A lift mast has two fixed upright rails joined by a level cross plate. Two lifting chains are anchored in that plate, behind the rails, and try to bend it upward. One stiffener per rail is wanted, 300 a year.

- Datum: the rail's flat rear face, the cross plate's top face, and the mast's centre plane (y 0).
- The rail's face runs from y 330 to 381. The cross plate is 25.4 mm thick and meets it over that width.
- Each chain pulls up with 13 kN, 111 mm behind the rail's face.
- A moving plate passes beside the joint with its edge at y 357. Keep at least 5 mm from it.
- The cross plate reaches at least 95 mm behind the rail here.
- The pull repeats with every lift. Rails and plate are structural steel.

The chain bends the joint with 13 kN x 111 mm = 1.44 kN m. The cross plate alone, 51 mm wide and 25.4 mm thick at the rail, would see 264 MPa there on every lift, too much for a weld that must last. A rib on top makes the section deep where it is weakest.

Between the moving plate's edge at y 357 and the rail's outer side at 381 there is room only for something thin. I cut the rib from 6.35 mm S355 and stand it at y 365 to 371, about 8 mm clear of the moving plate. With legs of 90 mm up the rail and along the plate, the joint's stress falls to about 70 MPa. The two tips are cut 15 mm blunt, so the weld can run round them without burning away a sharp point.

CAD program (CadQuery, mm):

```python
"""Tie gusset. Stands on the cross plate (the outer tie) and takes the main chains' pull into the rail.

Drawn in its place on the truck: the rail's rear face is x 370, the cross plate's top is z 2297.4, and y 0 is the mast's
centre plane. This is the left rib, at negative y; the right one is the same piece.
"""

import cadquery as cq

PLATE_6 = 6.35
PLATE_25 = 25.4
MAST_Y = 381
MAST_REAR = 370
OUTER_TIE_Z = 2272
GUSSET_LEG = 90
TIE_GUSSET_Y = MAST_Y - 10


def upright(y):
    """The sketch plane (x, z) of a plate whose right face lies at y; it is extruded to the left."""
    return cq.Workplane("XZ", origin=(0, y, 0))


top = OUTER_TIE_Z + PLATE_25
gusset = (
    upright(PLATE_6 - TIE_GUSSET_Y)
    .polyline([
        (MAST_REAR, top),
        (MAST_REAR + GUSSET_LEG, top),
        (MAST_REAR + GUSSET_LEG, top + 15),
        (MAST_REAR + 15, top + GUSSET_LEG),
        (MAST_REAR, top + GUSSET_LEG),
    ])
    .close()
    .extrude(PLATE_6)
)

result = gusset
```
